The valve driver of a submersible robot is a round circuit board that must stay dry under 20 m of water. Please design the vessel that holds it; the lid is already drawn.

The lid is 180 mm across. It plugs in with a hollow spigot, 151.9 mm in diameter outside, 135.9 mm inside and 10 mm long, that carries a 3 mm O-ring in a groove 2.4 mm deep. Six M6 × 20 screws pass through its 10 mm plate on a 166 mm circle.

The board is 140 mm across. It stands on four 10 mm standoffs with M3 studs 5 mm long, on a 126 mm circle, and needs 40 mm from the vessel's floor to the lid.

The vessel is fixed to a 4 mm steel tray by three M6 × 16 screws from below, on a 166 mm circle. Around its axis a radius of 93 mm is free. Sewage surrounds it. Sixty a year.

Any seam would be a leak path at 2 bar, so the vessel is turned from one piece of 6061-T6 bar. At sixty a year that needs no casting pattern.

The bore is 152 mm. With the lid's groove it leaves 2.45 mm for a 3 mm O-ring, or 18 % of squeeze. A 1 mm chamfer at the mouth leads the ring in. The outside matches the lid at 180 mm, so the wall is 14 mm thick.

That wall is there for the screws. Six M6 threads from above and three from below, each 14 mm deep, lie in its middle and end blind, so none opens into the dry room.

The floor is 12 mm. Water at 2 bar stresses it to about 6 MPa; the thickness serves the four M3 threads, 7 mm deep, which also stay blind. The height of 58 mm leaves 46 mm inside for the board; the lid's hollow spigot cuts that to 36 mm only over the board's outermost 2 mm.

CAD program (FreeCAD, mm):

```python
"""Pot. Keeps the driver board dry"""

import math
import FreeCAD as App
import Part
from FreeCAD import Vector

PITCHES = {3: 0.5, 4: 0.7, 5: 0.8, 6: 1, 8: 1.25, 10: 1.5, 12: 1.75, 14: 1.5, 16: 2, 18: 1.5, 22: 1.5, 27: 2, 30: 2, 33: 2, 36: 2, 65: 2}
POT_D = 180
POT_BORE = 152
POT_H = 58
POT_FLOOR = 12
POT_PCD = 166
BOARD_PCD = 126


def polar(radius, degrees, centre=(0, 0)):
    return centre[0] + radius * math.cos(math.radians(degrees)), centre[1] + radius * math.sin(math.radians(degrees))


def bolt_circle(diameter, count, start=0, centre=(0, 0)):
    return [polar(diameter / 2, start + 360 * k / count, centre) for k in range(count)]


def tapped(size, depth):
    """A blind tapped hole down from z = 0, drilled three pitches deeper than its thread."""
    core, end = (size - PITCHES[size]) / 2, -depth - 3 * PITCHES[size]
    down = Vector(0, 0, -1)
    thread = Part.makeCylinder(size / 2, depth, Vector(0, 0, 0), down)
    drill = Part.makeCylinder(core, -depth - end, Vector(0, 0, -depth), down)
    tip = Part.makeCone(core, 0, 0.6 * core, Vector(0, 0, end), down)
    return thread.multiFuse([drill, tip]).removeSplitter()


def spots(points, z, way=1):
    """Places on a face at height z that looks up (way 1) or down (-1)."""
    return [App.Placement(Vector(x, y, z), App.Rotation(Vector(1, 0, 0), 0 if way > 0 else 180)) for x, y in points]


POT_FEET = bolt_circle(POT_PCD, 3)

part = Part.makeCylinder(POT_D / 2, POT_H)
part = part.cut(Part.makeCylinder(POT_BORE / 2, POT_H, Vector(0, 0, POT_FLOOR)))
rims = [e for e in part.Edges
        if isinstance(e.Curve, Part.Circle) and min(abs(e.CenterOfMass.z), abs(e.CenterOfMass.z - POT_H)) < 1e-4]
part = part.makeChamfer(1, rims)

holes = []
for place in spots(bolt_circle(POT_PCD, 6), POT_H) + spots(POT_FEET, 0, -1):
    holes.append(tapped(6, 14).transformed(place.toMatrix()))
for place in spots(bolt_circle(BOARD_PCD, 4, 45), POT_FLOOR):
    holes.append(tapped(3, 7).transformed(place.toMatrix()))

result = part.cut(holes).removeSplitter()
Part.show(result)
```
